In the mouth of a fire nozzle, a disc on a central stem forces the water into a hollow ring jet. The nozzle must pass 80 l/s at 10 bar. Its bore widens to 108 at the mouth, which lies 4 downstream of the stem's end. The stem is 20 in diameter, with an M10 thread for a bolt from the front. A sliding sleeve of 120 bore surrounds the mouth and runs on up to 25 beyond it. Pressure can rise to 12 bar and pushes the disc off its stem. Grit and foam pass at 45 m/s. One per cannon, 60 a year.

The ring's area sets the diameter. At 10 bar water leaves at 44.7 m/s. With 94 in a mouth of 108 the gap is 7 and the area 2,221 mm², which at a flow factor of 0.8 passes 79 l/s. That factor needs a test, and a new diameter is only a new cut on the lathe.

The back is a cone from 60 to 94 over 6, which leads the water outward to the gap. The straight rim after it is 9 long and ends in a chamfer of 1.

At 12 bar the thrust is at most 8.3 kN. With half of it bending the disc about its middle, 16 of thickness sees 23 MPa on average. The stress crowds at the edge of the bolt's hole, to about 75 MPa, where 6061-T6 yields at 276. The M10 bolt's head bears on a face 14.6 across, and there the thrust presses with 115 MPa, which 6061-T6 bears too. The bolt's hole is 11. I turn it from bar and hard anodise it against the grit.

The part in CadQuery (millimetres):

```python
"""Baffle."""

import cadquery as cq

CLEAR = {3: 3.4, 4: 4.5, 5: 5.5, 6: 6.6, 8: 9, 10: 11, 12: 13.5, 16: 17.5, 20: 22}  # ISO 273 clearance holes
BAFFLE_D = 94
BAFFLE_T = 16


def make_baffle():
    return (
        cq.Workplane("XZ")
        .polyline([
            (CLEAR[10] / 2, 0),
            (60 / 2, 0),
            (BAFFLE_D / 2, 6),
            (BAFFLE_D / 2, BAFFLE_T - 1),
            (BAFFLE_D / 2 - 1, BAFFLE_T),
            (CLEAR[10] / 2, BAFFLE_T),
        ])
        .close()
        .revolve(360, (0, 0, 0), (0, 1, 0))
    )


result = make_baffle()
```
